- Covers a magnifier's lens when the lamp is idle, against dust and against sunlight that could start a fire.
- Datum: the hinge's axis, a 3 mm steel pin. The housing's flat top lies 3.5 mm below it.
- The lens opening is 127 mm across, its centre 69.5 mm in front of the axis.
- Two lugs hold the pin, 24.2 mm apart. An O-ring of 1.5 mm cord sits inside each and is to be squeezed to 1.1 mm, as a brake.
- Behind the hinge a box's front wall stands 3.7 mm from the axis and rises 13.5 mm above it. The lid must swing past upright.
- Opposite the hinge, a finger scoop in the housing begins 62 mm from the opening's centre and runs outward.
- 20,000 a year; indoors, often in the sun.

The lid must be opaque, and light enough for two small O-rings to hold. I mould it in white ABS: a disc 131 mm across, which overlaps the opening by 2 mm all round. Its edge also reaches 3 mm over the scoop, so a fingertip gets under it.

The top is 2 mm thick. A rim makes the whole 3.5 mm high, stiffens the disc and rests on the housing. The upper edge is rounded to 2 mm. It weighs about 30 g, so the brake has to hold only 0.03 kg x 9.81 x 70 mm = 0.02 N m.

The knuckle is 22 mm long, which leaves 1.1 mm at each lug for the squeezed O-rings. It is 6.5 mm across, so it turns clear of the wall behind, and its 3.2 mm bore runs freely on the pin. A short tab joins it to the disc. Since the disc's top is level with the axis, the lid swings past upright before it meets the box.

The part in OpenSCAD (millimetres):

```openscad
// Lid. About its hinge, lying shut.

$fn = 96;

WALL = 2;
LID_R = 65.5;
LID_H = 3.5;
HINGE_X = 69.5;
HINGE_PIN = 3;
KNUCKLE_D = 6.5;
KNUCKLE_L = 22;

LID_TAPER = 0.2;
LID_FILLET = 2;
LID_FN = 240;
eps = 0.01;

arm_l = HINGE_X - LID_R + 5;

module lid() {
    // the rim leans inwards, so the fillet starts at its slope
    slope = atan2(LID_TAPER, LID_H);
    fillet_x = LID_R - LID_TAPER + LID_FILLET * tan(slope) - LID_FILLET / cos(slope);
    steps = 12;

    translate([-HINGE_X, 0, 0])
        rotate_extrude($fn = LID_FN)
            polygon(concat(
                [[0, -LID_H], [LID_R, -LID_H]],
                [for (i = [0:steps])
                    let (a = slope + (90 - slope) * i / steps)
                    [fillet_x + LID_FILLET * cos(a), -LID_FILLET + LID_FILLET * sin(a)]],
                [[0, 0]]
            ));
}

module arm() {
    translate([-arm_l, -(KNUCKLE_L - 2) / 2, -KNUCKLE_D / 2])
        cube([arm_l, KNUCKLE_L - 2, KNUCKLE_D / 2]);
}

module recess() {
    translate([-HINGE_X, 0, 0])
        rotate_extrude($fn = LID_FN)
            polygon([
                [0, -LID_H - eps],
                [LID_R - 1.2, -LID_H - eps],
                [LID_R - 1.2, -LID_H],
                [LID_R - 4, -WALL],
                [0, -WALL]
            ]);
}

module knuckle() {
    rotate([90, 0, 0])
        cylinder(d = KNUCKLE_D, h = KNUCKLE_L, center = true);
}

module pin_hole() {
    rotate([90, 0, 0])
        cylinder(r = HINGE_PIN / 2 + 0.1, h = 2 * KNUCKLE_L, center = true);
}

difference() {
    union() {
        lid();
        arm();
        knuckle();
    }
    recess();
    pin_hole();
}
```
